After each feed an oiled strip of about 5 kg may lie up to 2 mm out of place. This pin enters a hole made by an 8 mm punch and pulls the strip true before a stripper plate clamps it.

Take the backing plate's underside as the datum and measure downward. The pin hangs from there in a 25 mm punch plate, with an 8 mm bore and a head seat 11.5 mm wide and 5 mm deep. The stripper's underside hangs at 70.5 mm and rises to 60.5 mm as the die shuts; its hole is 8.06 mm. The lowest cutting edges lie at 64.5 mm. The shut die's face is at 62 mm, with 8.2 mm holes 35 mm deep. The pin works 40 times a minute, and seven are needed a year.

To locate the strip before it is clamped, the pin's full diameter must reach past the hanging stripper. It runs to 74 mm, 3.5 mm beyond the stripper and 9.5 mm beyond the lowest cutting edges. A rounded nose adds 6 mm, for 80 mm in all, which ends 18 mm down in the die's hole.

The nose narrows to a flat of 3.2 mm. That gives a lead of 2.4 mm a side, more than the 2 mm feed error.

The shank is 7.975 mm, so it fits the punched hole closely and can still be drawn out. It keeps that diameter up to the head, which makes it one simple grind. The head is 11 mm wide and 5 mm thick, held between punch plate and backing plate. A groove under it gives the grinding wheel room to run out.

O1 is turned, hardened and ground, since the shank rubs in a sheared hole at every stroke.

CAD program (build123d, mm):

```python
"""Front pilot."""

import functools
from build123d import *

UNDERCUT_W, UNDERCUT, UNDERCUT_R = 2, 0.4, 0.5  # width, depth and radius of the groove that a grinding wheel runs out in
PUNCH_L = 63
PILOT_LEAD, PILOT_NOSE, PILOT_UNDER = 11, 6, 0.025
HEAD_T = 5
HEAD_STEP = 3


def rectangle(x0, x1, y0, y1):
    return [(x0, y0), (x1, y0), (x1, y1), (x0, y1)]


@functools.cache
def rounded(corners, radius, grow):
    with BuildSketch(mode=Mode.PRIVATE) as sketch:
        turning = sum(a[0] * b[1] - a[1] * b[0] for a, b in zip(corners, corners[1:] + corners[:1]))
        Polygon(*[c[:2] for c in corners[::1 if turning > 0 else -1]], align=None)
        radii = [(*c, radius)[2] for c in corners]
        for r in sorted(set(radii) - {0}):
            fillet([sketch.vertices().sort_by_distance((*c[:2], 0))[0] for c, own in zip(corners, radii) if own == r], r)
        if grow:
            offset(amount=grow)
    return sketch.sketch


def profile(corners, radius=0, grow=0):
    """The face inside corners (x, y) or (x, y, radius), widened by grow a side."""
    return rounded(tuple(corners), radius, grow)


def undercuts(grooves):
    """(diameter beside it, z of its lower flank) for each."""
    for d, z in grooves:
        revolve(Plane.XZ * profile(rectangle(d / 2 - UNDERCUT, d, z, z + UNDERCUT_W), UNDERCUT_R), Axis.Z, mode=Mode.SUBTRACT)


def pilot_section(d):
    """From the flat of the nose round to where the nose begins."""
    r, head, full = (d - PILOT_UNDER) / 2, (d + HEAD_STEP) / 2, PUNCH_L + PILOT_LEAD
    return [(d / 5, -full - PILOT_NOSE), (0, -full - PILOT_NOSE), (0, 0), (head, 0), (head, -HEAD_T), (r, -HEAD_T), (r, -full)]


d = 8

with BuildPart() as pin:
    with BuildSketch(Plane.XZ):
        with BuildLine():
            side = Polyline(*pilot_section(d))
            TangentArc(side @ 1, side @ 0, tangent=(0, -1))
        make_face()
    revolve(axis=Axis.Z)
    undercuts([(d, -HEAD_T - UNDERCUT_W)])

result = pin.part
```
